Each stride of our toy robot is driven by a thin wire that pulls and pushes a leg. This small part joins the wire to the leg.

The leg has a flat horizontal plastic lug, 1.6 mm thick with a 3.3 mm bore, which is the datum. The 0.9 mm wire runs level, square to the bore's axis and about 3.4 mm below the lug's middle. As the leg swings, the lug tilts against the wire, by just under 12° at most. The wire also turns about 5° around the bore's axis. Neither movement may bend the wire.

A pupil sets the wire's length with the leg upright and then locks it with a hexagon key from below. It must hold 13 N, the servo's stall. There is 15 mm of free height above the lug. Make 10,000 a year, two per robot.

Turning and tilting in one bore normally asks for a ball joint. Here loose fits do it. The pivot is 2.8 mm in the 3.3 mm bore, and 2.7 mm long for a lug of 1.6 mm. Between the shoulder below and a 5 mm washer above, this lets the swivel rock 12.5°, just more than the leg asks.

It's turned from free-cutting steel with the stud outward, parted off, drilled and tapped from the other end, then nickelled. The M2 stud carries washer and nut, which tighten on the pivot's end and never pinch the lug. The washer is 1 mm thick and covers the thread's run-out, so no undercut weakens a 2 mm stud.

The body below is 4.5 mm in diameter and 5.2 mm long. A 1 mm cross hole, 2 mm under the shoulder, takes the wire. An M2 thread from below meets that hole, so a set screw clamps the wire at any length. The hole's mouth is chamfered for threading the wire in.

CAD program (CadQuery, mm):

```python
"""Swivel. Wire clamp that turns and rocks in the leg's lug: shoulder at z = 0, cross hole along y, M2 set screw from below."""

import cadquery as cq

LEAD_IN = 0.3  # chamfer at the mouth of a bore
LUG_T = 1.6
SWIVEL_D, SWIVEL_L, SWIVEL_WIRE, SWIVEL_HOLE = 4.5, 5.2, 2, 1  # SWIVEL_WIRE: cross hole under the shoulder
SWIVEL_PIVOT_D, SWIVEL_TAIL = 2.8, 4.5
SWIVEL_PLAY = 1.1  # along the pivot: the swivel rocks 12.5 degrees in the lug, more than the leg swings, so that the wire isn't bent
SWIVEL_PIVOT_L = LUG_T + SWIVEL_PLAY
SWIVEL_THREAD, SWIVEL_DRILL = 3.4, 4.1  # depths


def front_view(y):
    """A workplane whose sketch reads x and z, and which extrudes toward -y."""
    return cq.Workplane("XZ", origin=(0, y, 0))


def tapped(d, pitch, thread, drill):
    """The room of a blind tapped hole that rises from z = 0, with the drill's point."""
    core = (d - pitch) / 2
    return (
        cq.Workplane("XZ")
        .polyline([(0, 0), (d / 2, 0), (d / 2, thread), (core, thread), (core, drill), (0, drill + 0.6 * core)])
        .close()
        .revolve(360, (0, 0, 0), (0, 1, 0))
    )


top = SWIVEL_PIVOT_L + SWIVEL_TAIL
hole = tapped(2, 0.4, SWIVEL_THREAD, SWIVEL_DRILL)
swivel = (
    cq.Workplane("XZ")
    .polyline([
        (0, -SWIVEL_L), (SWIVEL_D / 2 - 0.2, -SWIVEL_L), (SWIVEL_D / 2, 0.2 - SWIVEL_L), (SWIVEL_D / 2, 0), (SWIVEL_PIVOT_D / 2, 0),
        (SWIVEL_PIVOT_D / 2, SWIVEL_PIVOT_L), (1, SWIVEL_PIVOT_L), (1, top - 0.25), (0.75, top), (0, top),
    ])
    .close()
    .revolve(360, (0, 0, 0), (0, 1, 0))
    .cut(hole.translate((0, 0, -SWIVEL_L)))
    .copyWorkplane(front_view(-SWIVEL_D / 2))
    .pushPoints([(0, -SWIVEL_WIRE)])
    .cskHole(SWIVEL_HOLE, SWIVEL_HOLE + 2 * LEAD_IN, 90, depth=SWIVEL_D)
)

result = swivel
```
